At the base joint of a robot thumb the motor rides in the moving segment and walks round a worm wheel that stands still. Your part holds that wheel to the fixed aluminium frame, but must let it slip at 2.2 N m when the thumb is hit. One per hand, 100 a year.

Datum is the wheel's middle plane. The frame's face is 2.15 mm to one side, with a 6 mm bore behind it, 10.35 mm deep to a magnet's seat. The wheel is 4 mm wide, with a bore that tapers 1:5 from 9 mm on the frame's side, over 2.3 mm. The other 1.7 mm of its width is a recess, 12.7 mm across. On its floor stands a disc spring, 12.5 by 6.2 by 0.7 mm, pressed with about 500 N by a thin M6 x 0.5 nut, 2 mm high. The nut is set in strong threadlocker, as a slipping wheel drags at it. The joint's own bush, 4.02 mm outside, is pressed in right through the middle.

The part is a hollow stud: a shank in the frame, a cone for the wheel and a thread for the nut, all on one axis, so it is turned in 303 stainless. That steel is also practically non-magnetic, which suits the magnet beside it.

The shank is 6.03 mm and is pressed in over the full 10.35 mm, of which two lead-ins take 0.6 mm. To hold 2.2 N m at a friction of 0.1 it needs about 40 MPa of grip. The 0.03 mm of press gives at least 75 MPa even in soft bar, so it holds, but the hollow shank yields at its bore, which closes by 0.01 to 0.02 mm. That could double the bush's 0.02 mm of press, so once the shank is in the frame, the bore is reamed to 4 mm again before the bush goes in. A shoulder of about 9 mm stops it on the frame's face and keeps the wheel 0.15 mm clear.

The 1:5 cone centres the wheel. With 500 N, a mean radius of 4.4 mm and a friction of 0.1 it slips at about 2.2 N m. It ends 0.1 mm before the spring, so the spring bears on the wheel alone.

Behind a 5.3 mm relief comes the M6 x 0.5 thread. Even with its fine pitch, a 4 mm bore right through would leave only 0.65 mm of wall here. The bush's 0.02 mm of press would push this wall outwards with about 100 MPa, which makes some 360 MPa round it, and soft 303 yields at about 240 MPa. So the bore is opened to 4.1 mm for 3.5 mm from the nut's end, which is 0.55 mm past the relief, and the bush doesn't touch the thin wall. That wall is 0.6 mm: 500 N on 8.9 mm² is 56 MPa. The bush is still gripped over 12 mm.

The model, in CadQuery:

```python
"""Base hub. Its shank is pressed into the swing frame, where its bore is reamed again for the bush; the base wheel sits on its cone, and a thin nut on its thread. z = 0 is the wheel's middle."""

import cadquery as cq

LEAD = 0.3  # lead-in chamfers
MAGNET = (4.5, 7.5, 1.2)
THIN_NUT = dict(d=6, pitch=0.5, across=8, high=2)
FLANGED = dict(d=3, outside=4, length=4, flange=5.6, thick=0.75)
WHEEL_W = 4
BASE_CLUTCH = dict(d=9, taper=1 / 5, length=2.3)
CONE_GRIP, CONE_SHORT = 0.01, 0.1  # by how much the cone is wider than the wheel's bore, until the spring draws them together, and how far it ends short of the spring
BASE_MOTOR_Y = -5.3
HEAD_HALF = 8.4
BASE_HUB = dict(shank=6, press=0.03, gap=0.15, relief=(5.3, 1), end=3.15, opened=(4.1, 3.5))  # gap: from the swing frame to the wheel; relief: its diameter and width; end: from the wheel's middle; opened: the bore's diameter and depth at the nut's end, where the bush must not press on the thin wall

BASE_FLOOR = BASE_CLUTCH["length"] - WHEEL_W / 2
FRAME_FACE, MAGNET_FLOOR = BASE_MOTOR_Y + WHEEL_W / 2 + BASE_HUB["gap"], HEAD_HALF - MAGNET[2]  # across the swing frame


def cone_r(clutch, depth):
    """So far in from the wheel's face."""
    return (clutch["d"] - clutch["taper"] * depth) / 2


shank = (BASE_HUB["shank"] + BASE_HUB["press"]) / 2
inside = FLANGED["outside"] / 2
grip = CONE_GRIP / 2
thread = THIN_NUT["d"] / 2
start = BASE_MOTOR_Y - MAGNET_FLOOR
shoulder = BASE_MOTOR_Y - FRAME_FACE
end = BASE_HUB["end"]
cone = BASE_FLOOR - CONE_SHORT
relief, wide = BASE_HUB["relief"]
opened, deep = BASE_HUB["opened"]

# corners (radius, z)
profile = [
    (inside, start),
    (shank - LEAD, start),
    (shank, start + LEAD),
    (shank, shoulder),
    (cone_r(BASE_CLUTCH, -BASE_HUB["gap"]) + grip, shoulder),
    (cone_r(BASE_CLUTCH, BASE_CLUTCH["length"] - CONE_SHORT) + grip, cone),
    (relief / 2, cone),
    (relief / 2, cone + wide),
    (thread, cone + wide),
    (thread, end - LEAD),
    (thread - LEAD, end),
    (opened / 2, end),
    (opened / 2, end - deep),
    (inside, end - deep),
]

hub = cq.Workplane("XZ").polyline(profile).close().revolve(360, (0, 0, 0), (0, 1, 0))

result = hub
```
